- A user turns this wheel by hand to tighten a band saw's blade.
- It sits on an upright steel stem, 16 mm in diameter. Datum: the stem's top end.
- A 4 mm cross hole in the stem lies 26 mm below that end.
- The housing's roof is 62 mm below the stem's end, and fingers must fit between. The lever that releases the blade lowers the stem by 15.5 mm.
- Nothing but two low screw heads stands within 140 mm of the axis.
- Torque: about 2 N m at full tension, both ways, for several turns at a time.
- Dusty room, bare hands or gloves.
- Make 1,500 a year.

At 2 N m, a rim of 46 mm radius needs 43 N at the fingers, which one hand gives easily. Eight shallow flutes stop the hand slipping.

It is moulded in glass-filled nylon. A solid rim would sink and cool slowly, so the rim is a hollow U, open below, round a dished 3 mm web. That web also closes the bore above the stem and keeps dust out.

The hub reaches 18 mm below the rim. This brings it down over the cross hole while the rim stands 46 mm above the roof. With the blade released that is still 30.5 mm, room enough for fingers, and the hub clears the roof by 12.5 mm.

The bore is 16.26 mm at its closed end, for an easy fit on the stem, and widens to 17.06 mm at its mouth, so that the mould's core draws out. A 4 mm pin takes the torque: about 101 N on each side, over 4 x 2.8 mm of hub wall, is 9 MPa. The pin hole is formed in the mould, from the side.

The model, in FreeCAD:

```python
"""Tension handwheel. A fluted rim of U section round a dished web.

z = 0 is the hub's lower end, 34 mm below the stem's top end, and z points up.
HANDWHEEL_Z and STEM_TOP are the heights of these two ends above the floor.
"""

import FreeCAD as App
import Part
from FreeCAD import Vector
from math import cos, radians, sin, tan

DRAFT = 1
HANDWHEEL_Z, HANDWHEEL_H, HANDWHEEL_R, HANDWHEEL_SKIRT, STEM_TOP, STEM_D = 1832, 46, 46, 18, 1866, 16
CRANK_PIN = 8


def polar(r, angle):
    return (r * cos(radians(angle)), r * sin(radians(angle)))


def outline(corners):
    """A closed face in the XZ plane through corners (x, z) or (x, z, radius)."""
    points, ends = [Vector(c[0], 0, c[1]) for c in corners], []
    for k, (corner, p) in enumerate(zip(corners, points)):
        r = corner[2] if len(corner) > 2 else 0
        if not r:
            ends.append((p,))
            continue
        back, on = (points[k - 1] - p).normalize(), (points[(k + 1) % len(points)] - p).normalize()
        half = back.getAngle(on) / 2
        middle = p + (back + on).normalize() * (r / sin(half) - r)
        ends.append((p + back * (r / tan(half)), middle, p + on * (r / tan(half))))
    edges = []
    for k in range(len(ends)):
        if (ends[k - 1][-1] - ends[k][0]).Length > 1e-6:
            edges.append(Part.LineSegment(ends[k - 1][-1], ends[k][0]).toShape())
        if len(ends[k]) == 3:
            edges.append(Part.Arc(*ends[k]).toShape())
    return Part.Face(Part.Wire(edges))


def cones(places, d, a, b, draft=DRAFT):
    """Upright cones of diameter d at the top a, narrowing by the draft angle down to b."""
    h = a - b
    return [Part.makeCone(d / 2 - h * tan(radians(draft)), d / 2, h, Vector(x, y, b)) for x, y in places]


def turned(profile):
    """Corners (r, z) revolved about z."""
    return outline(profile).revolve(Vector(0, 0, 0), Vector(0, 0, 1), 360)


r, top, low, seat, bore = HANDWHEEL_R, HANDWHEEL_H, HANDWHEEL_SKIRT, STEM_TOP + 0.5 - HANDWHEEL_Z, STEM_D / 2 + 0.13
flutes = [polar(r + 9, 45 * k + 22.5) for k in range(8)]

channel = turned([(r - 12, low), (r - 3, low), (r - 4.8, top - 9, 10), (r - 11.5, top - 4, 0.8)])
channel = channel.cut(cones(flutes, 31, top, low))

p = turned([(bore + 0.4, 0), (bore + 3, 0), (bore + 3.6, seat, 1), (r - 15, seat, 1), (r - 14.6, low), (r, low), (r - 0.1, low + 5, 20), (r - 2, top - 7.5, 13),
            (r - 12, top, 4), (r - 14.5, top, 1), (r - 15, seat + 3, 1), (0, seat + 3), (0, seat), (bore, seat, 0.8)])
p = p.cut(cones(flutes, 25, top, low))
p = p.cut(channel)
p = p.cut(Part.makeCylinder(2, 30, Vector(0, -15, CRANK_PIN), Vector(0, 1, 0)))

result = p.removeSplitter()
Part.show(result)
```
